Design the fixed half of the end stop for a robot's waist, 300 a year.
- Seat: a slot in the iron base, 112.2 mm long around the waist axis and 13 to 16 deep, cut 120 mm wide radially. The datum lies on its floor, midway between its ends and 270 from the axis; the cut reaches 52 inward of it and 68 outward. Threads for two M16 stand 3 inward of the datum, 36 to each side along the slot.
- Moving half: a steel pin 32 across, on a 270 mm radius. Its tip passes 33 above the slot's floor.
- It arrives from either side and must be stopped about 5° before the datum.
- The pin bends at about 90 kN, centred some 47 above the floor. This part must outlast it.
- A turning ring of 225 mm radius passes on the inside.

One web serves both directions. At 5° the pin's centre is 23.5 mm from the datum; less its 16 mm radius, that leaves 7.5, so the web is 14 thick.

Alone, such a web would fold. Two cheeks hold its ends, 16 thick inside and 22 outside, and the foot holds its lower edge. In shear the 90 kN spreads over 14 x (31 + 31 + 46) = 1,510 mm², about 60 MPa, which C45 bears easily.

- It is milled from flat bar in two holdings: 84 x 112 x 61, with two pockets 46 wide. All but the underside is cut from above; then the block is turned over and faced.
- The pockets are set 3 mm inward, because the pin comes in on an arc; it keeps at least 3.5 mm to either cheek.
- The foot is 30 high. Its M16 heads are sunk 17, so the pin passes over them.
- The slot's ends take the push; the screws only hold the block down.
- The inner face stays 3 mm off the turning ring.

The model, in CadQuery:

```python
"""Waist stop block."""

import cadquery as cq

CLEARANCE = 17.5  # M16
COUNTERBORE = 26
BLOCK_DEEP, BLOCK_LONG, BLOCK_FOOT, BLOCK_WEB, BLOCK_HIGH = 84, 112, 30, 14, 61
BLOCK_WAY, BLOCK_WAY_X = 46, -3  # the pin's way between the block's two cheeks
BLOCK_WAY_LONG = (BLOCK_LONG - BLOCK_WEB) / 2 + 12  # from the web out past the block's end
BLOCK_WAY_Y = (BLOCK_WEB + BLOCK_WAY_LONG) / 2

way_floor = cq.Workplane("XY", origin=(BLOCK_WAY_X, 0, BLOCK_FOOT))

block_ways = (
    way_floor
    .pushPoints([(0, -BLOCK_WAY_Y), (0, BLOCK_WAY_Y)])
    .rect(BLOCK_WAY, BLOCK_WAY_LONG)
    .extrude(BLOCK_HIGH - BLOCK_FOOT + 0.5)
    .edges("|Z")
    .fillet(10)
)

result = (
    cq.Workplane("XY")
    .box(BLOCK_DEEP, BLOCK_LONG, BLOCK_HIGH, centered=(True, True, False))
    .cut(block_ways)
    .copyWorkplane(way_floor)
    .pushPoints([(0, -36), (0, 36)])
    .cboreHole(CLEARANCE, COUNTERBORE, 17)
)
```
